A robot joint needs a hollow shaft that takes its output angle back through the motor to an encoder, and lets the cable through. It carries no drive torque. Positions run backward from the output flange's outer face.

- Flange: bore 19 mm, 10 long. The shaft is fixed here.
- Motor shaft: bore 20 mm, from 10.5 to 108.5. It spins at 3,000 rpm and must not touch.
- Encoder ring: bore 18 mm, 4.5 wide, front face at 109.5, held by its own set screw.
- Rear bearing: 17 × 23 × 4, from 117.4 to 121.4.
- Cable liner: 14.8 mm outside, along the whole shaft.
- Cable guide: a moulded cap over the front end, 21.2 mm bore and 2 deep.

Make 1,600 a year.

Between the liner and the spinning motor shaft there is room for a wall of about 2 mm. Stainless tube is stiff enough at that thickness to carry the encoder ring true, and it needs no coating. I turn it and grind the bearing's journal.

The body is 18.95 mm outside and 15 inside, so it clears the motor shaft by 0.5 mm all round. A collar at the front, 21 mm across and 2 thick, stops against the flange and sets every other position. It also carries the cable guide. The shaft is bonded in the flange, which is enough without drive torque.

The diameters step down to the rear, 18.95, 17.98 and 17.01 mm, so from behind the ring slides on and the bearing is pressed on. The first step is the ring's stop. The wall is thinnest under the bearing, at 1.0 mm. The bore's front edge is broken by 0.8 mm.

The part in build123d (millimetres):

```python
"""Large output shaft. z runs to the rear; the output flange's outer face, the brief's datum, is at z = -13.5."""

import math
from dataclasses import dataclass
from build123d import *

RATIO = 101  # 100 : 1 gear, flexspline held, rigid ring driven
GEAR_EFFICIENCY = 0.7
BOND = 0.05
BEARING_FIT = 0.01
BEARING_BOND = 0.025
SEAM_GAP = 1.5
SOCKET_WALL, NECK_WALL, NECK_L = 7, 2.8, 4.5  # a socket runs on into the housing's mouth, two diameters past its screws
GLAND_WALL, SLIDER_L = 1.8, 2  # the mouth's counterbore holds the sliding ring and the foam that presses it on
PIN_D = 3
GASKET = 2
GASKET_SQUEEZE = 0.65
SPLINE_Z = 1
FLEX_FLANGE = 3
BALL_SECTION = 6
BALL_W = 7
SEAL_STOP = 1.5
BALL_RELIEF = 0.5
SNAP_RINGS = {25: (1.2, 1.75, 0.4), 30: (1.5, 2.3, 0.5)}  # WR rings by shaft: thickness, radial width, depth of the groove
SNAP_PLAY, SNAP_LAND = 0.1, 3  # the land ahead of a groove, in depths of the groove
WAVE_T = 1.5
CORD = 1
BELL_SCREW = 30
GRIP = 6
HUB_FLAT = 0.8
SPACER = 4
CODE_H = 4.5
CODE_CLEAR = 1
CODE_GAP = 0.5
READER_H = 7
BELL_TOP_D = 61
BELL_T = 4
BELL_LIP = 1.5
TAIL_W = 4
TAIL_LIP = 0.8
TAIL_FLOAT = 0.6
TUBE_COLLAR = 2
BOARD_T = 1.6


@dataclass(eq=False)
class JointSize:
    """One size of servo joint. z runs from the housing's mouth to its cap, x toward its branch."""
    name: str
    seam: float  # diameter at the turning seam
    barrel: float
    crown: float  # diameter at the cap's top
    length: float
    branch_z: float
    rim_z: float
    band: float
    seam_screws: tuple  # thread, count
    gear: int  # frame size: pitch circle in tenths of an inch
    gear_d: float
    gear_screws: tuple  # count, length
    spline: tuple  # rigid ring: diameter, width, bolt circle, screws
    main_w: float  # crossed roller bearing
    plate_t: float
    shaft: float
    tube: float
    bundle: float  # the sleeved bus inside it
    motor: tuple  # diameter, stack, end winding, stator bore, rotor bore
    motor_rating: tuple  # N m, A
    brake: tuple  # diameter, length, N m, bolt circle
    torque: tuple  # the gear's limits: average load and repeated peak, N m
    grams: dict

    def __post_init__(self):
        self.socket_d, self.socket_l, self.bore = self.seam - 2 * SOCKET_WALL, self.band + 2, self.seam - 7
        self.neck_d, self.gland_d, self.gland_l = self.socket_d + 2 * NECK_WALL, self.seam - 2 * GLAND_WALL, SLIDER_L + GASKET - GASKET_SQUEEZE
        self.pitch_d, self.gear_pcd = round(self.gear * 2.54, 1), self.gear_d - 6
        self.spline_d, self.spline_w, self.spline_pcd, self.spline_n = self.spline
        self.stator_d, self.stack, self.winding, self.gap_d, self.rotor_bore = self.motor
        self.cartridge_d, self.ball_d = self.gear_pcd - 6, self.shaft + 2 * BALL_SECTION
        self.rated = min(self.torque[0], math.floor(self.motor_rating[0] * RATIO * GEAR_EFFICIENCY))  # what gear and motor both bear without end
        self.brake_pcd = self.brake[3]
        self.nose_d, self.cam_bore = self.shaft - 3, self.shaft - 2  # each seal's track lies below the seat behind it
        self.track_d, self.front_d = self.shaft + 1, self.shaft + 5  # the rear track's end is the wave generator's shoulder
        self.snap_t, self.snap_w, self.snap_depth = SNAP_RINGS[self.front_d]
        self.groove_d = self.front_d - 2 * self.snap_depth
        self.hub_bore, self.motor_code_bore = self.shaft - 1, self.shaft - 3
        self.hub_flats = self.hub_bore - 2 * HUB_FLAT
        self.output_code_bore, self.tail_d, self.tube_bore = self.tube - 1, self.tube - 2, self.tube - 4
        self.cords = round((self.pitch_d + self.spline_pcd - 3.5) / 2) - CORD, self.spline_d + 5  # bores of the front and rear O-ring
        self.bell_d, self.bell_top_d = self.cartridge_d + 2 * BELL_LIP, max(BELL_TOP_D, self.brake_pcd + 8)
        self.flange_z = -SEAM_GAP - self.socket_l
        self.seam_z = -SEAM_GAP - self.band / 2
        self.neck_z = NECK_L - SEAM_GAP
        self.notch = self.neck_z - self.seam_z + PIN_D / 2 + 0.5
        self.main_z = SPLINE_Z + self.spline_w
        self.flex_z = self.main_z + self.main_w
        self.plate_z = self.flex_z + FLEX_FLANGE
        self.cartridge_z = self.plate_z + self.plate_t
        self.ledge_z = self.cartridge_z + self.plate_t
        self.front_ball_z = self.plate_z + 1
        self.groove_z = self.front_ball_z - self.snap_t - SNAP_PLAY
        self.journal_z = self.groove_z - SNAP_LAND * self.snap_depth
        self.seal_z = self.journal_z - BALL_RELIEF - SEAL_STOP
        self.stack_z = self.plate_z + 13
        self.lead_z = self.stack_z + self.stack + 2
        self.wall_z = self.stack_z + self.stack + self.winding + 1.5
        self.rear_ball_z = self.wall_z - 1
        self.brake_z = self.rear_ball_z + BALL_W + WAVE_T + 1
        self.back_z = self.brake_z + self.brake[1]
        self.motor_code_z = self.back_z + CODE_CLEAR
        self.output_code_z = self.motor_code_z + CODE_H + CODE_CLEAR
        self.reader_z = self.motor_code_z + CODE_H + CODE_GAP
        self.roof_z = self.reader_z + READER_H
        self.tail_ball_z = self.roof_z + TAIL_LIP + TAIL_FLOAT
        self.tail_z = self.tail_ball_z + TAIL_W
        self.bell_z = self.roof_z + BELL_T
        self.bell_screw_z = self.brake_z + BELL_SCREW - GRIP
        self.board_z = self.bell_z + SPACER
        self.post_z = self.board_z + BOARD_T


LARGE = JointSize("Large", seam=98, barrel=102, crown=88, length=143, branch_z=62, rim_z=95, band=10, seam_screws=(4, 12),
                  gear=20, gear_d=90, gear_screws=(12, 35), spline=(70, 8.5, 62, 12), main_w=17, plate_t=4, shaft=25, tube=19, bundle=6.6,
                  motor=(70, 18, 5, 51, 40), motor_rating=(1.25, 8.2), brake=(71, 14, 1.2, 59), torque=(64, 107),
                  grams=dict(flexspline=75, ring=110, generator=65, outer=295, inner=215, stack=161, windings=110, rotor=113, brake=290, disc=40, snap=2.5, codes=(18, 10)))
SECTION = Plane(origin=(0, 0, 0), x_dir=(-1, 0, 0), z_dir=(0, 1, 0))  # radius across, z up


def broken(points):
    """A turned outline (r, z); a third number breaks that corner by so much."""
    out = []
    for before, here, after in zip([points[-1], *points], points, [*points[1:], points[0]]):
        if len(here) == 2:
            out.append(here)
            continue
        for other in (before, after):
            share = here[2] / math.dist(here[:2], other[:2])
            out.append((here[0] + (other[0] - here[0]) * share, here[1] + (other[1] - here[1]) * share))
    return out


def profile(points):
    with BuildSketch(SECTION) as sketch:
        with BuildLine():
            Polyline(*broken(points), close=True)
        make_face()
    return sketch.sketch


def output_shaft_outline(s, stock=0):
    """Bonded in the flange; at the far end a shoulder for the code ring, and the journal of the rear bearing."""
    bore, collar, r = s.tube_bore / 2, s.tube / 2 + 1, (s.tube - BOND) / 2
    seat, journal, start = (s.output_code_bore - BEARING_BOND) / 2, (s.tail_d + BEARING_FIT) / 2 + stock, s.flange_z - TUBE_COLLAR
    return [(bore, start, 0.8), (collar, start, 0.3), (collar, s.flange_z), (r, s.flange_z), (r, s.output_code_z), (seat, s.output_code_z),
            (seat, s.tail_ball_z, 0.1), (journal, s.tail_ball_z), (journal, s.tail_z, 0.3), (bore, s.tail_z, 0.3)]


outline = output_shaft_outline(LARGE)

with BuildPart() as part:
    revolve(profile(outline), Axis.Z)

result = part.part
```
